Design the sliding rear half of a right-hand rack rail that carries a switch chassis. Measure from the rear post's outer face, its hole column and the middle of the 2U (heights ±), in mm.

The 2 mm post has M6 holes at ±6.35 and ±22.225, 9.5 square holes at ±38.1, and its inner edge, rounded 1, 7.55 inboard. The chassis passes 9.5 inboard.

You run in a track 606 long, from 6.0 inboard to 4.4 outboard and from −32.45 to +41.05, with 0.4 play each way. Its lips cover your outboard side by 8.5 below and 9.5 above. The track's rear end stands 14.5 to 304.5 ahead of the post face. A stop tab in the lips' plane hangs 7.5 below the upper lip, its front face 285 into the track.

At full reach the post takes 245 N vertically and 167 N sideways. Dry room, 8,000 a year.

The sideways force decides the section. Over the 304.5 mm between post and track it makes 167 × 304.5 = 50.9 N·m. Flat 1.5 mm sheet 73 mm high offers only 27 mm³.

Open hems along top and bottom make the section 10 mm deep, which fills the track less 0.4 mm. With a 4.5 mm emboss the modulus is about 200 mm³, so the stress is 254 MPa, or 285 with the vertical load. That calls for S355MC, which yields at 355 MPa. It is turret punched, brake folded and zinc plated.

At 612 mm long, 298 mm of hem stays in the track at full reach.

A third hem, across the front end, is 52 mm high and passes between the lips, 55.5 mm apart. Its free edge lies in the lips' plane and meets the stop tab. At the rear, a joggled neck passes the post, and the flange has four holes and two locating tabs.

The part in CadQuery (millimetres):

```python
"""Right slider.

x runs forward from the flange's outer face, 1.5 behind the post's outer face;
y runs outboard from a line 7.5 inboard of the hole column;
z runs up from 44.05 below the middle of the 2U.
"""

from math import radians, sqrt, tan
import cadquery as cq

SHEET_T = 1.5
CORNER_R = 1
BEND_R = 1.2  # inside
RACK_U = 44.45
RACK_GAP = 0.4  # that each unit leaves to its U line
RACK_HOLES = (-22.225, -6.35, 6.35, 22.225)
RACK_HOLE_D = 7.5
RACK_HOLE_Y = 7.5  # with the holes 465.1 apart, necks and embosses leave 446.1 for a chassis of 444.5, and the necks take 449.1 of the 450 between the posts
END_LENGTH = 16  # from the flange's outer face to the web
END_LAND = 1.5  # flat between joggle and web
SLIDER_JOGGLE = 30  # degrees; shallow enough to lie across the brake's die
NECK_HEIGHT = 80
FLANGE_HEIGHT = 76.5
FLANGE_STEP_Y = 1.5
FLANGE_TIP_Y = 14.5
FLANGE_CORNER_R = 2
LOCATOR_SPAN = 85.2  # over both tabs; the square holes span 85.7
LOCATOR_WIDTH = 8.5
LOCATOR_LENGTH = 7
RAIL_HEIGHT = 87
EMBOSS_BLEND = 1  # on outside edges; inside ones are left sharp
CHANNEL_EMBOSS_HEIGHT = 2
SLIDER_LENGTH = 612
PLAY = 0.4  # in the track, sideways and upward
CAMBER = 0.4  # lifts the track's rear end against its sag, and lies within the tabs' play in the posts
HEM_R = 3.5  # makes the slider 10 deep, for 167 N sideways at the post at full reach
HEM_HEIGHT = 9
HEM_START = 21
NOTCH_DEPTH = 6  # reaches past the hems' bends
CATCH_LENGTH = 8  # the hem across the front end, whose edge meets the stop tab
CATCH_HEIGHT = 52  # passes between the two lips
SLIDER_EMBOSS_HEIGHT = 4.5
SLIDER_EMBOSS_WIDTH = 47
SLIDER_EMBOSS_LENGTH = 552
SLIDER_EMBOSS_X = 315
STRIP_STEP_Z = 12
RACK_Z = RACK_U + RACK_GAP  # the line between the flange's two units
NECK_Y = -CHANNEL_EMBOSS_HEIGHT  # inner face, level with the emboss on the track's chassis side
TRACK_WIDTH = 2 * (HEM_R + SHEET_T) + PLAY
LIP_Y = SHEET_T + TRACK_WIDTH
SLIDER_Y = SHEET_T + PLAY / 2
SLIDER_HEIGHT = RAIL_HEIGHT - SHEET_T - PLAY - STRIP_STEP_Z
SLIDER_Z = STRIP_STEP_Z + SLIDER_HEIGHT / 2
REAR_RACK_Z = RACK_Z - PLAY - CAMBER  # in the rack the track's top rests on the slider, which takes up the play
HEM_END = SLIDER_LENGTH - CATCH_LENGTH
CATCH_R = (LIP_Y - SLIDER_Y - SHEET_T) / 2  # puts its edge in line with the stop tab
LOCATOR_BEND = (LOCATOR_SPAN - FLANGE_HEIGHT) / 2  # outside radius


def edges_at(piece, points):
    """The edges whose middles lie at these points."""
    edges = piece.edges().vals()
    return piece.newObject(
        [min(edges, key=lambda edge: (edge.Center() - cq.Vector(*point)).Length) for point in points]
    )


def hem(plane, r, reach):
    """Section of a fold through 180 degrees, whose legs run from x = 0 to its crown at x = reach."""
    outer = r + SHEET_T
    bend = reach - outer
    return (
        cq.Workplane(plane)
        .moveTo(0, outer)
        .lineTo(bend, outer)
        .threePointArc((reach, 0), (bend, -outer))
        .lineTo(0, -outer)
        .lineTo(0, -r)
        .lineTo(bend, -r)
        .threePointArc((reach - SHEET_T, 0), (bend, r))
        .lineTo(0, r)
        .close()
    )


def emboss(length, width, height, raised):
    """Round-ended panel with walls at 45 degrees: the raised side is rounded at its crest, the hollow side at its mouth."""
    panel = (
        cq.Workplane("XY")
        .slot2D(length + 2 * EMBOSS_BLEND, width + 2 * EMBOSS_BLEND)
        .extrude(-EMBOSS_BLEND)
        .union(cq.Workplane("XY").slot2D(length, width).extrude(height, taper=45))
    )
    if raised:
        return panel.faces(">Z").edges().fillet(EMBOSS_BLEND)
    mouth = panel.faces("|Z").faces(">Z[1]").val()
    return panel.newObject(mouth.innerWires()[0].Edges()).fillet(EMBOSS_BLEND)


def rack_end(web_y, joggle):
    """Neck that passes the post's inner edge, and flange that lies on the post's outer face; z = 0 between the two units."""
    t = SHEET_T
    # Joggle between web and neck, on the sheet's centre line
    upper = END_LENGTH - END_LAND - (BEND_R + t / 2) * tan(radians(joggle / 2))
    lower = upper - (web_y - NECK_Y) / tan(radians(joggle))
    shift = t / 2 * tan(radians(joggle / 2))  # of the bends on the sheet's two faces
    end = (
        cq.Workplane("XY")
        .polyline([
            (END_LENGTH, web_y),
            (upper + shift, web_y),
            (lower + shift, NECK_Y),
            (0, NECK_Y),
            (0, FLANGE_TIP_Y),
            (t, FLANGE_TIP_Y),
            (t, NECK_Y + t),
            (lower - shift, NECK_Y + t),
            (upper - shift, web_y + t),
            (END_LENGTH, web_y + t),
        ])
        .close()
        .extrude(NECK_HEIGHT / 2, both=True)
    )
    inside = [(upper + shift, web_y, 0), (lower - shift, NECK_Y + t, 0), (t, NECK_Y + t, 0)]
    outside = [(upper - shift, web_y + t, 0), (lower + shift, NECK_Y, 0), (0, NECK_Y, 0)]
    end = edges_at(end, inside).fillet(BEND_R)
    end = edges_at(end, outside).fillet(BEND_R + t)

    # The flange steps in to free the tabs' bends, and has the rack holes
    steps = (
        cq.Workplane("YZ")
        .pushPoints([(FLANGE_STEP_Y + FLANGE_TIP_Y / 2, i * (NECK_HEIGHT + FLANGE_HEIGHT) / 4) for i in (-1, 1)])
        .rect(FLANGE_TIP_Y, (NECK_HEIGHT - FLANGE_HEIGHT) / 2)
        .extrude(t)
    )
    holes = (
        cq.Workplane("YZ")
        .pushPoints([(RACK_HOLE_Y, z) for z in RACK_HOLES])
        .circle(RACK_HOLE_D / 2)
        .extrude(t)
    )
    end = end.cut(steps).cut(holes)
    end = end.edges("|X").edges(">Y").fillet(FLANGE_CORNER_R)

    # Locating tabs, bent toward the post
    base, top = FLANGE_HEIGHT / 2, LOCATOR_SPAN / 2
    inner = LOCATOR_BEND - t
    tab = (
        cq.Workplane("XZ", origin=(0, RACK_HOLE_Y, 0))
        .moveTo(0, base)
        .threePointArc(
            (LOCATOR_BEND - LOCATOR_BEND / sqrt(2), base + LOCATOR_BEND / sqrt(2)),
            (LOCATOR_BEND, top),
        )
        .lineTo(LOCATOR_LENGTH, top)
        .lineTo(LOCATOR_LENGTH, top - t)
        .lineTo(LOCATOR_BEND, top - t)
        .threePointArc(
            (LOCATOR_BEND - inner / sqrt(2), base + inner / sqrt(2)),
            (t, base),
        )
        .close()
        .extrude(LOCATOR_WIDTH / 2, both=True)
    )
    end = end.union(tab).union(tab.mirror("XY"))
    tips = [(LOCATOR_LENGTH, RACK_HOLE_Y + i * LOCATOR_WIDTH / 2, j * (LOCATOR_SPAN - t) / 2) for i in (-1, 1) for j in (-1, 1)]
    return edges_at(end, tips).fillet(CORNER_R)


t = SHEET_T
web = SLIDER_Y + t / 2

# Web with an open hem above and below
slider = (
    cq.Workplane("YZ", origin=(HEM_START, web, SLIDER_Z))
    .rect(t, SLIDER_HEIGHT - 2 * HEM_HEIGHT)
    .extrude(HEM_END - HEM_START)
)
for i in (-1, 1):
    plane = cq.Plane(
        origin=(HEM_START, SLIDER_Y + t + HEM_R, SLIDER_Z + i * (SLIDER_HEIGHT / 2 - HEM_HEIGHT)),
        xDir=(0, 0, i),
        normal=(1, 0, 0),
    )
    slider = slider.union(hem(plane, HEM_R, HEM_HEIGHT).extrude(HEM_END - HEM_START))

# Catch hem across the front end
plane = cq.Plane(origin=(HEM_END, SLIDER_Y + t + CATCH_R, SLIDER_Z), xDir=(1, 0, 0), normal=(0, 0, 1))
slider = slider.union(hem(plane, CATCH_R, CATCH_LENGTH).extrude(CATCH_HEIGHT / 2, both=True))

# Web back to the rear end, notched where the hems stop; the neck's lower edge is the closed stop
slider = slider.union(
    cq.Workplane("YZ", origin=(END_LENGTH, web, SLIDER_Z))
    .rect(t, SLIDER_HEIGHT - 2 * NOTCH_DEPTH)
    .extrude(HEM_START - END_LENGTH)
)
slider = slider.union(rack_end(SLIDER_Y, SLIDER_JOGGLE).translate((0, 0, REAR_RACK_Z)))
for i in (-1, 1):
    corners = [(x, web, SLIDER_Z + i * (SLIDER_HEIGHT / 2 - NOTCH_DEPTH)) for x in (END_LENGTH, HEM_START)]
    corners += [(x, web + t + 2 * HEM_R, SLIDER_Z + i * (SLIDER_HEIGHT / 2 - HEM_HEIGHT)) for x in (HEM_START, HEM_END)]
    corners += [(END_LENGTH, web, REAR_RACK_Z + i * NECK_HEIGHT / 2), (HEM_END, web, SLIDER_Z + i * CATCH_HEIGHT / 2)]
    slider = edges_at(slider, corners).fillet(CORNER_R)

# Emboss, away from the chassis
raised, hollow = [
    emboss(SLIDER_EMBOSS_LENGTH, SLIDER_EMBOSS_WIDTH, SLIDER_EMBOSS_HEIGHT, is_raised)
    .rotate((0, 0, 0), (1, 0, 0), -90)
    .translate((SLIDER_EMBOSS_X, y, SLIDER_Z))
    for y, is_raised in ((SLIDER_Y + t, True), (SLIDER_Y, False))
]
slider = slider.union(raised).cut(hollow)

result = slider
```
